Background: lower half of the slide-in battery of a toy quadcopter. Hull coordinates in mm, nose toward -y, tail +y.

Requirements:
- Slide between posts 28.8 apart, on runners at z 8.2. The front stop is at y -19.2; a latch hook 15 wide rises to z 9.4 behind y 50.4.
- Meet the lid at z 14; it has two holes of 1.55 at (0, -16) and (0, -5.2).
- Hold a pouch cell 25 x 50 x 8 on 0.8 tape, from y -1.2 to 48.8.
- Carry a circuit board, underside z 11, x ±12.6, y -18 to -3.2, with 1.6 holes in line with the lid's.
- Open to contact blades in front at x 7, z 13.8, and to a micro-USB socket in the -x side at y -10.6.
- Give finger and thumb a hold at the tail, clear of the latch.
- Withstand a fall of 1 m.
- 100,000 a year.

A pouch cell has no armour of its own, so the tray gives it a closed ABS shell, moulded with a 0.95 mm wall. At 28 mm wide it has at least 0.4 mm to the posts on each side, and inside 26.1 mm for a cell of 25. The front corners are rounded, to find the way in.

Two posts carry the board at z 11. Pins of 1.5 mm on them pass through the board and stand 0.5 mm above the joint, into the lid. So the same two pins place the board and line up the halves for cementing. A rib from the front wall to the first post backs it up when the contacts push.

The openings for contacts and USB are cut from the joint downward, so the mould needs no slides for them.

At the tail two cheeks reach out 7.5 mm, with three ribs each for grip. They stand outside the hook's width and guard the latch from a knock.

CAD program (CadQuery, mm):

```python
"""Battery tray."""

import math
import cadquery as cq

WALL = 0.95
DRAFT = 1.0
PACK_HALF, PACK_Y, PACK_Z, PACK_SEAM = 14, (-19.2, 50), 8.2, 14
PACK_NOSE_R, GRIP_L, GRIP_RIBS = 2, 7.5, 3  # two ribbed cheeks stand out at the tail for finger and thumb, and guard the latch
PACK_BOARD_Z = 11
PACK_PINS = [(0, -16), (0, -5.2)]
CONTACT_X = 7
CONTACT_Z = 13.8
USB_Y = -10.6


def lean(height, angle=DRAFT):
    return abs(height) * math.tan(math.radians(angle))


def outline(z, inset):
    """The plan of the pack at height z, drawn in by inset."""
    nose, tail = PACK_Y
    return (
        cq.Sketch()
        .push([(0, (nose + tail) / 2)])
        .rect(2 * (PACK_HALF - inset), tail - nose - 2 * inset)
        .reset()
        .vertices("<Y")
        .fillet(PACK_NOSE_R - inset)
        .reset()
        .vertices(">Y")
        .fillet(max(1.2 - inset, 0.2))
        .reset()
        .moved(cq.Location((0, 0, z)))
    )


def pad(z0, z1, inset=0.0):
    """A drafted block on the plan of the pack: its outline at z0, narrower at z1."""
    return (
        cq.Workplane("XY")
        .placeSketch(outline(z0, inset), outline(z1, inset + lean(z1 - z0)))
        .loft(ruled=True)
    )


def make_battery_tray():
    nose, tail = PACK_Y
    floor = PACK_Z + 0.5  # bosses start inside the floor
    grip_h = PACK_SEAM - PACK_Z - 0.8

    tray = pad(PACK_SEAM, PACK_Z).faces("<Z").edges().fillet(0.6)
    tray = tray.cut(pad(PACK_SEAM + 0.5, PACK_Z + WALL, inset=WALL))

    # windows for the blades and for the charging socket (USB micro-B)
    blades = (
        cq.Workplane("XY", origin=(CONTACT_X, nose + 0.5, CONTACT_Z - 1.6))
        .rect(6, 3)
        .extrude(PACK_SEAM + 1 - (CONTACT_Z - 1.6))
    )
    usb = (
        cq.Workplane("XY", origin=(0.5 - PACK_HALF, USB_Y, PACK_BOARD_Z + 0.4))
        .rect(3, 8.4)
        .extrude(PACK_SEAM + 1 - (PACK_BOARD_Z + 0.4))
    )
    tray = tray.cut(blades).cut(usb)

    # bosses under the board, the first one tied to the nose
    bosses = (
        cq.Workplane("XY", origin=(0, 0, floor))
        .pushPoints(PACK_PINS)
        .circle(3.6 / 2)
        .extrude(PACK_BOARD_Z - floor, taper=0.6)
    )
    tie_y0, tie_y1 = nose + 0.5, PACK_PINS[0][1]
    tie = (
        cq.Workplane("XY", origin=(0, (tie_y0 + tie_y1) / 2, floor))
        .rect(3.4, tie_y1 - tie_y0)
        .extrude(PACK_BOARD_Z - floor, taper=0.6)
    )
    tray = tray.union(bosses).union(tie)

    # ribbed cheeks
    for s in (1, -1):
        cheek = (
            cq.Workplane("XY", origin=(s * (PACK_HALF - 1.25), tail + (GRIP_L - 0.7) / 2, PACK_SEAM))
            .rect(1.3, GRIP_L + 0.7)
            .extrude(-grip_h, taper=DRAFT)
        )
        tray = tray.union(cheek)
        for k in range(GRIP_RIBS):
            y = tail + GRIP_L - 0.65 - 2.2 * k
            rib = (
                cq.Workplane("XY", origin=(s * (PACK_HALF - 0.775), y, PACK_SEAM))
                .slot2D(1.55, 1.1)
                .workplane(offset=-grip_h)
                .slot2D(1.55 - 2 * lean(grip_h), 1.1 - 2 * lean(grip_h))
                .loft(ruled=True)
            )
            tray = tray.union(rib)

    # pins through the board
    pins = (
        cq.Workplane("XY", origin=(0, 0, PACK_BOARD_Z))
        .pushPoints(PACK_PINS)
        .circle(1.5 / 2)
        .extrude(PACK_SEAM + 0.5 - PACK_BOARD_Z)
    )
    return tray.union(pins)


result = make_battery_tray()
```
